A person on foot steers the truck with a tiller that stands upright when idle and tilts down to 90°. You design the arm between its hinge and the bought control head.

Zero is the hinge axis; z runs up the arm, x toward the driver. The hinge is a 12 mm pin in a 16 mm bronze sleeve, between cheeks 41 mm apart. A 10 mm stop bar lies at x -25, z 25 in the cheeks. The arm must rest on it both upright and at 90°. The head's shoulder sits at z 366; below it is a 33.7 mm square plug, 55 long, its corners rounded to 4 mm, with M6 threads on the driver's side at z 351 and 326. A gas spring pushes at z 200 on the left (+y) through an M6 screw, which is held in a tapped pad, 20 × 20 and 10 thick, welded to the arm there. The head's 5 mm lead runs down inside and must leave toward the driver's side above the hinge, then drop into the spindle below.

Hands push with 300 N at z 484. 300 a year.

The head's plug is square and the lead wants a hollow arm, so I saw it from 40 × 40 × 3 square tube in S235. The plug fits its 34 mm inside with 0.15 mm a side, and the outside leaves 0.5 mm to each cheek. A seam bead or a thick wall would take up those 0.15 mm, so I order the tube with its inside bead removed, and file the top 55 mm wherever a 33.8 mm square gauge with the plug's 4 mm corners sticks.

The tube's back face, at x -20, touches the stop bar when upright. At 90° the same face meets the bar 25 mm below the hinge, so the tube runs on to z -32.

The lead leaves by a slot 14 mm wide on the driver's side, open at the bottom end and reaching z 75. That gives it an easy curve past the hinge. The slot weakens the tube where it bends most, at the hinge with the arm down. There 300 N × 484 mm = 145 N m on about 3,300 mm³, or 44 MPa.

The 16 mm hole for the sleeve is reamed through both sides. Three 6.6 mm holes take the head's two screws and clear the end of the spring's, whose thread is in the pad.

The model, in CadQuery:

```python
"""Tiller arm."""

import cadquery as cq

SHEET = 3
CLEAR = {3: 3.4, 4: 4.5, 5: 5.5, 6: 6.6, 8: 9, 10: 11, 12: 13}  # screw holes, ISO 273
TILLER_BAR = 40
TILLER_TAIL = 32
TILLER_L = 366
TILLER_SLEEVE = 16
SPRING_EYE = (0, 200)
HEAD_SCREWS = (TILLER_L - 15, TILLER_L - 40)
TILLER_SLOT = (14, 75)  # width, and height above the pin: the head's lead leaves the tube here in an easy curve


def rounded_bar(side, radius, length):
    return cq.Workplane("XY").rect(side, side).extrude(length).edges("|Z").fillet(radius)


def box_tube(side, wall, length):
    return rounded_bar(side, 2 * wall, length).cut(rounded_bar(side - 2 * wall, wall, length))


back = cq.Workplane("XZ", origin=(0, TILLER_BAR / 2, 0))
side = cq.Workplane("YZ", origin=(TILLER_BAR / 2, 0, 0))

sleeve = back.circle(TILLER_SLEEVE / 2).extrude(TILLER_BAR)
spring_eye = back.center(0, SPRING_EYE[1]).circle(CLEAR[6] / 2).extrude(SHEET)
head_screws = side.pushPoints([(0, z) for z in HEAD_SCREWS]).circle(CLEAR[6] / 2).extrude(-SHEET)
slot = side.slot2D(2 * TILLER_SLOT[1], TILLER_SLOT[0], 90).extrude(-SHEET)

arm = (
    box_tube(TILLER_BAR, SHEET, TILLER_TAIL + TILLER_L)
    .translate((0, 0, -TILLER_TAIL))
    .cut(sleeve)
    .cut(spring_eye)
    .cut(head_screws)
    .cut(slot)
)

result = arm
```
